Each arm of our drone is a 22 mm tube, held at its root by two split blocks 30 mm apart. Please design the lower half of such a block; one design serves all eight places, so 2,400 a year.

Take the tube's axis at the block's middle as datum. The frame plate lies 14 mm below it, on a strip 38 mm wide. Two 2 mm slotted spring pins stand 4 mm up from the plate, 8.5 mm either side of the axis, and locate the block. M3 screws rise through the plate 14 mm either side and pull the upper half down. In one block of each pair, a half-length grooved pin 3 mm across and 6 mm long starts at the plate's face and enters the tube from straight below, to fix the arm's roll.

A hard landing presses the tube down into the inner block with 1,100 N.

The block is milled from aluminium 7075-T6, 36 mm wide and 10 mm along the tube. The 1,100 N then bears on 22 × 10 mm, only 5 MPa.

The seat is bored to 22.05 mm. The top faces stop 0.2 mm below the tube's axis, so the screws close the halves on the tube and not on each other. About 3 mm of metal remains under the tube.

All five holes run straight through and parallel, so one drill jig makes them from one side:

- 3.4 mm for the screws, which leaves a 1.3 mm wall beside the seat;
- 2.1 mm for the plate's pins, whose free ends spring open to about 2.3 mm, so the block is pressed down over them;
- 3.0 mm in the middle, which grips the arm's pin.

Every block gets the middle hole though only half use it, because a single piece is simpler to stock. The section's corners are rounded by 0.5 mm.

The part in build123d (millimetres):

```python
"""Lower clamp."""

from build123d import *

M3_CLEAR = 3.4
ARM_D = 22
ARM_SEAT_D = ARM_D + 0.05
CLAMP_W, CLAMP_H, CLAMP_T, CLAMP_GAP, CLAMP_PITCH = 36, 14, 10, 0.2, 28
ARM_PIN_D = 3
DOWEL_D = 2
DOWEL_PITCH = 17


def clamp_section():
    """Half a clamp, seen along the arm: the tube's axis is the origin."""
    with BuildSketch() as sketch:
        with Locations((0, -(CLAMP_H + CLAMP_GAP) / 2)):
            Rectangle(CLAMP_W, CLAMP_H - CLAMP_GAP)
        Circle(ARM_SEAT_D / 2, mode=Mode.SUBTRACT)
        fillet(sketch.vertices(), 0.5)
    return sketch.sketch


LOWER_CLAMP_HOLES = [(0, ARM_PIN_D)] + [(s * pitch / 2, d) for pitch, d in ((CLAMP_PITCH, M3_CLEAR), (DOWEL_PITCH, DOWEL_D + 0.1)) for s in (-1, 1)]
holes = LOWER_CLAMP_HOLES

with BuildPart() as part:
    extrude(Plane.YZ * clamp_section(), amount=CLAMP_T / 2, both=True)
    for y, d in holes:
        with Locations((0, y)):
            Hole(d / 2)

result = part.part
```
